The crawler's left flank carries one track and closes the hull against dust. Datum: x rearward from midway between the road wheels, z up from the floor. Parts inside the hull end 70 mm from the centreline, track parts start at 80. Covers, end walls, floor and their gaskets reach over the plate's edges to 80.

- M5 axle screws: x 0, ±38, ±82.5, z 29.
- Drive shaft: x 129, z 71; bearing 16 × 5 inboard, seal 14 × 4 outboard.
- Sliding M5 idler screw: x −141.5 to −135.5, z 71. It holds a tension block against the inner face, which shuts the slot while the belt is tight.
- Motor bracket, inboard, x 104: M4 at z 71 ± 10.5, 3 mm dowels at ± 4.
- Covers: z 91.7; M3 at x −130, −43, 44, 131.
- End walls: x −148, M3 at z 79, 87; x 151, M3 at z 72.5, 85.5.
- Floor gasket: z 21.3 from x −94 to 95, then 45° up to z 65.3 ahead, 67.3 behind. M3 at x ±23, ±68, and 13.8 and 46.8 up each ramp from its foot.
- All M3 lie 75 mm from the centreline.

Front wheel 50 N when the tail lifts, track pull 79 N. The nose-heavy robot needs weight here. 40 a year.

Weight is wanted, so this is mild steel: about 1.4 kg, where aluminium would give 0.5. It is milled from 10 mm plate, from both faces, with the edge holes drilled in a jig.

The thickness follows from what goes into it. The 5 mm bearing and the 4 mm seal sit 1 mm apart in one stepped bore, 16 mm inboard and 14 outboard. The M3 threads in the edges keep 3.75 mm of steel on each side of their 2.5 mm core. The five axle threads run right through.

The idler gets a slot 5.5 mm wide with 6 mm of travel. The bracket's M4 screws are countersunk from outside, clear of the belt, and its dowel holes are blind, so they let no dust in. The lower edge follows the gasket, with its corners rounded to match the floor's bends. Powder coat keeps off rust; seats and threads are masked.

The model, in CadQuery:

```python
"""Left side plate. x and z are the brief's; y = 0 is the inner face, 70 left of the centreline, and the outer face is at y = -10."""

from math import radians, sqrt, tan
import cadquery as cq

NOSE, TAIL = -152, 155
DECK, BELLY = 95.5, 18.5
BELLY_FRONT, BELLY_REAR = -95, 96  # the ramps rise from here at 45 degrees
LIP_FRONT, LIP_REAR = 62.5, 64.5  # undersides of the two overhangs
WALL, WALL_END = 10, 4  # plates, and the end walls where they lap the side plates
FLOOR_T, FLOOR_BEND, COVER_T = 2, 2, 3
GASKET_GAP = 0.8
FLOOR_SEAT = FLOOR_T + GASKET_GAP
BELLY_SCREW_X, RAMP_SCREW_AT = (-68, -23, 23, 68), (15, 48)  # the latter count up each ramp from the belly
RIM = DECK - COVER_T - GASKET_GAP
MID_WALL = -WALL / 2
TIGHT = 0.01
AXLE_Z, WHEEL_X, ROLLER_PITCH = 29, 82.5, 38
PULLEY_Z, DRIVE_X, IDLER_X = 71, 129, -139
TENSION_SLOT = (-2.5, 3.5)
B688 = (8, 16, 5)
TRACK_SEAL = (8, 14, 4)
BRACKET_FACE = -29
BRACKET_T = 8
M3_PITCH, M3_CORE = 0.5, 2.5
M4_CLEARANCE, M5_CLEARANCE = 4.5, 5.5
SUNK_HEAD = 2.24  # ISO 10642 head, in diameters
LEAD_IN = 0.3
COVER_X = (-130, -43, 44, 131)
BRACKET_X = DRIVE_X + BRACKET_FACE + BRACKET_T / 2


def floor_line(inset):
    """The underside in the side view, so far inside its outer face."""
    slip = inset * tan(radians(22.5))
    return [(NOSE, LIP_FRONT + inset), (BELLY_FRONT - (LIP_FRONT - BELLY) + slip, LIP_FRONT + inset), (BELLY_FRONT + slip, BELLY + inset),
            (BELLY_REAR - slip, BELLY + inset), (BELLY_REAR + LIP_REAR - BELLY - slip, LIP_REAR + inset), (TAIL, LIP_REAR + inset)]


def tapped(length, grip, at, way):
    """A blind M3 thread for a screw of this length that clamps grip; it opens at the given point."""
    depth = round(length - grip + 1.6 * M3_PITCH, 1)
    drilled = depth + 2 * M3_PITCH
    core = M3_CORE / 2
    tool = (
        cq.Workplane("XZ")
        .polyline([(0, 0), (1.5, 0), (1.5, depth), (core, depth), (core, drilled), (0, drilled + 0.3 * M3_CORE)])
        .close()
        .revolve(360, (0, 0, 0), (0, 1, 0))
    )
    return tool.val().moved(cq.Location(cq.Plane(at, (0, 1, 0), way)))


under = floor_line(FLOOR_SEAT)
front, rear = NOSE + WALL_END, TAIL - WALL_END
overhang_bends = cq.selectors.BoxSelector(
    (under[1][0] - 1, -WALL, under[1][1] - 1), (under[4][0] + 1, 0, under[4][1] + 1)
)

plate = (
    cq.Workplane("XZ")
    .polyline([(front, RIM), (front, under[0][1]), *under[1:-1], (rear, under[-1][1]), (rear, RIM)])
    .close()
    .extrude(WALL)
)
plate = plate.edges("|Y").edges(overhang_bends).fillet(FLOOR_BEND + FLOOR_SEAT)
plate = plate.edges("|Y").edges("<Z").fillet(FLOOR_BEND - GASKET_GAP)

tension_slot = (
    cq.Workplane("XZ")
    .center(IDLER_X + sum(TENSION_SLOT) / 2, PULLEY_Z)
    .slot2D(TENSION_SLOT[1] - TENSION_SLOT[0] + M5_CLEARANCE, M5_CLEARANCE)
    .extrude(WALL)
)
plate = plate.cut(tension_slot)

# A bearing seat with its lead-in, and the smaller bore behind it
seat_r, throat_r = (B688[1] - TIGHT) / 2, TRACK_SEAL[1] / 2
seat = (
    cq.Workplane("XY", origin=(DRIVE_X, 0, PULLEY_Z))
    .polyline([(0, 0), (seat_r + LEAD_IN, 0), (seat_r, -LEAD_IN), (seat_r, -B688[2]),
               (throat_r, -B688[2]), (throat_r, -WALL), (0, -WALL)])
    .close()
    .revolve(360, (0, 0, 0), (0, 1, 0))
)
plate = plate.cut(seat)

# Threads for the deck cover, end walls, belly and ramps
threads = [tapped(8, DECK - RIM, (x, MID_WALL, RIM), (0, 0, -1)) for x in COVER_X]
threads += [tapped(10, WALL_END, (front, MID_WALL, z), (1, 0, 0)) for z in (79, 87)]
threads += [tapped(10, WALL_END, (rear, MID_WALL, z), (-1, 0, 0)) for z in (72.5, 85.5)]
threads += [tapped(8, FLOOR_SEAT, (x, MID_WALL, BELLY + FLOOR_SEAT), (0, 0, 1)) for x in BELLY_SCREW_X]
for x, u in ((BELLY_FRONT, -1), (BELLY_REAR, 1)):
    for up in RAMP_SCREW_AT:
        at = (x + u * (up - FLOOR_SEAT) / sqrt(2), MID_WALL, BELLY + (up + FLOOR_SEAT) / sqrt(2))
        threads.append(tapped(8, FLOOR_SEAT, at, (-u, 0, 1)))
for thread in threads:
    plate = plate.cut(cq.Workplane(obj=thread))

# Axle threads and countersunk bracket screws, from the outer face
outer = cq.Workplane("XZ", origin=(0, -WALL, 0))
plate = (
    plate.copyWorkplane(outer)
    .pushPoints([(x, AXLE_Z) for x in (-WHEEL_X, -ROLLER_PITCH, 0, ROLLER_PITCH, WHEEL_X)])
    .hole(5)
)
plate = (
    plate.copyWorkplane(outer)
    .pushPoints([(BRACKET_X, PULLEY_Z + z) for z in (-10.5, 10.5)])
    .cskHole(M4_CLEARANCE, SUNK_HEAD * 4 + 0.1, 90)
)

# Reamed dowel holes, from the inner face
for z in (-4, 4):
    dowel = (
        cq.Workplane("XY", origin=(BRACKET_X, 0, PULLEY_Z + z))
        .polyline([(0, 0), (1.5 + LEAD_IN, 0), (1.5, -LEAD_IN), (1.5, -5.5),
                   (1.4, -5.5), (1.4, -6.1), (0, -6.1 - 0.3 * 2.8)])
        .close()
        .revolve(360, (0, 0, 0), (0, 1, 0))
    )
    plate = plate.cut(dowel)

result = plate
```
